This cover separates the arcs of a three-pole knife switch and shields contacts that stay live with the box open. Datum: the base's top, the blades' hinge axis, and the middle pole. The poles stand at x = 0 and ±62 mm.

Each has a blade pair 9 mm thick and 80 mm long, hinged 39 mm above the base and swinging from level to 45° and slightly beyond. The live contact starts at y = 62; its bolted foot, behind a 15 mm sill, starts at 56 and reaches 31 mm right of its pole. Arc-chute cheeks, 1.5 mm thick, stand 10.75 mm each side of a pole, 110 mm high, with 8 mm tenons on top at y = 95. Screws go into the base at x = −89.5 and 112.5, y = 56. The box's door opens toward −y. A 12 mm test finger must not reach the contact. Yearly need: 1,200.

Three cells with slots and a roof make one injection moulding in flame-retardant glass-filled PBT.

The cells are centred 11.5 mm to the right of their poles, because the bolted feet lie on that side. Outer walls are 2.5 mm thick, and partitions start at 2.5 mm. Walls draw at 0.6°.

Each blade slot is 12 mm wide at the base and runs up to the roof, so the blades can overshoot when opening. It narrows to 9.7 mm there, still wider than the 9 mm pair. At contact height it is about 11 mm wide, too narrow for the test finger, and the contact lies 22 mm behind it.

Slots 8 mm wide and 90 mm high in the rear wall let gas out away from the user. All wall slots are open at the bottom, so the two mould halves form them without side cores.

Slots in the roof hold the cheeks' tenons, and two feet take the screws.

The model, in build123d:

```python
"""Arc cover. A cell for each pole. The contact lies 22 behind the blade slot, beyond a fingertip; gas leaves behind the chute, away from the door.
Here the middle pole stands at x = 31 and the blades' hinge axis at y = 120; z = 0 is the base's top."""

from build123d import *

SCREW_CLEAR = 5.8
DRAFT = 1
PITCH = 62
NEUTRAL_X, *POLES = STABS = [(i - 1.5) * PITCH for i in range(4)]
AXIS_Y = 120
BARRIER_X = 42.5
LINE_X = POLES[1] + BARRIER_X - PITCH / 2
ARC_W = 20
CHEEK_T, TENON, TENON_Y = 1.5, 8, 95
CHEEKS = [x + side * (ARC_W + CHEEK_T) / 2 for x in POLES for side in (-1, 1)]
SHIELD_Y, SHIELD_L, SHIELD_H, SHIELD_WALL, SHIELD_DRAFT = 74.5, 70, 110, 2.5, 0.6
SHIELD_SCREWS = [(LINE_X + x, AXIS_Y + 56) for x in (-101, 101)]

middle = AXIS_Y + SHIELD_Y
with BuildPart() as cover:
    with BuildSketch(), Locations((LINE_X, middle)):
        RectangleRounded(3 * PITCH + SHIELD_WALL, SHIELD_L, SHIELD_WALL + 2)
    extrude(amount=SHIELD_H + SHIELD_WALL, taper=SHIELD_DRAFT)
    with BuildSketch(), Locations(SHIELD_SCREWS):
        RectangleRounded(16, 11, 2)
    extrude(amount=SHIELD_WALL, taper=DRAFT)
    with BuildSketch(), Locations((LINE_X, middle)), GridLocations(PITCH, 0, 3, 1):
        RectangleRounded(PITCH - SHIELD_WALL, SHIELD_L - 2 * SHIELD_WALL, 2)
    extrude(amount=SHIELD_H, taper=SHIELD_DRAFT, mode=Mode.SUBTRACT)
    for width, high, way in ((12, SHIELD_H, 1), (8, 90, -1)):  # blade slots run to the roof, for the swing past OFF
        with BuildSketch(Plane.XZ.offset(-middle)), Locations([(x, 0) for x in POLES]):
            Trapezoid(width, high, 90 - SHIELD_DRAFT, align=(Align.CENTER, Align.MIN))
        extrude(amount=way * SHIELD_L, mode=Mode.SUBTRACT)
    with BuildSketch(Plane.XY.offset(SHIELD_H)), Locations([(x, AXIS_Y + TENON_Y) for x in CHEEKS]):
        Rectangle(CHEEK_T + 0.3, TENON + 0.3)
    extrude(amount=SHIELD_WALL, mode=Mode.SUBTRACT)
    with Locations(SHIELD_SCREWS):
        Hole(SCREW_CLEAR / 2)

result = cover.part
```
